- Plain bearing between a deck-lift crank and its pin.
- Sits in a reamed 16 mm hole through a 6 mm steel crank; the hole's outer face is the datum.
- Runs on a zinc-plated steel pin, 11.9 mm across.
- The next steel face stands 3.5 mm out from the datum. The crank must not rub on it, and side play should stay near 0.5 mm.
- Swings through 41 degrees at about 4 degrees a second, a few times an hour.
- Up to 5.4 kN if the lift actuators stall with the deck caught at one corner.
- Rain, grit and wet grass; greasing can't be relied on.
- 4,800 a year.

Slow swinging under load with little grease suits phosphor bronze on a plated steel pin. At this number it is turned and bored complete from bar, with no tooling.

The body is 16.04 mm across, so it presses into the reamed hole with 0.04 mm of interference, and a small taper at its end leads it in. It is 6 mm long, flush with the crank's far face.

A 3 mm flange, 24 mm across, fills the gap to the next face but for 0.5 mm. It takes the side thrust, bronze on steel, and no separate washer is needed there. It also lengthens the bearing: the 12 mm bore runs through body and flange, 9 mm in all and 8.7 without its chamfer. A stalled lift then presses 5,400 / (12 x 8.7) = 52 MPa on average, which the bronze can bear for a moment at a standstill.

CAD program (CadQuery, mm):

```python
"""Crank bush."""

import cadquery as cq

PIVOT_D = 12
CRANK_T = 6
BUSH_D = 16
BUSH_FLANGE_D = 24
BUSH_FLANGE_T = 3

BUSH_PROFILE = [(PIVOT_D / 2, -CRANK_T), (BUSH_D / 2 - 0.3, -CRANK_T), (BUSH_D / 2 + 0.02, 0.6 - CRANK_T), (BUSH_D / 2 + 0.02, 0), (BUSH_FLANGE_D / 2, 0),
                (BUSH_FLANGE_D / 2, BUSH_FLANGE_T), (PIVOT_D / 2 + 0.3, BUSH_FLANGE_T), (PIVOT_D / 2, BUSH_FLANGE_T - 0.3)]

result = cq.Workplane("XZ").polyline(BUSH_PROFILE).close().revolve(360, (0, 0, 0), (0, 1, 0))
```
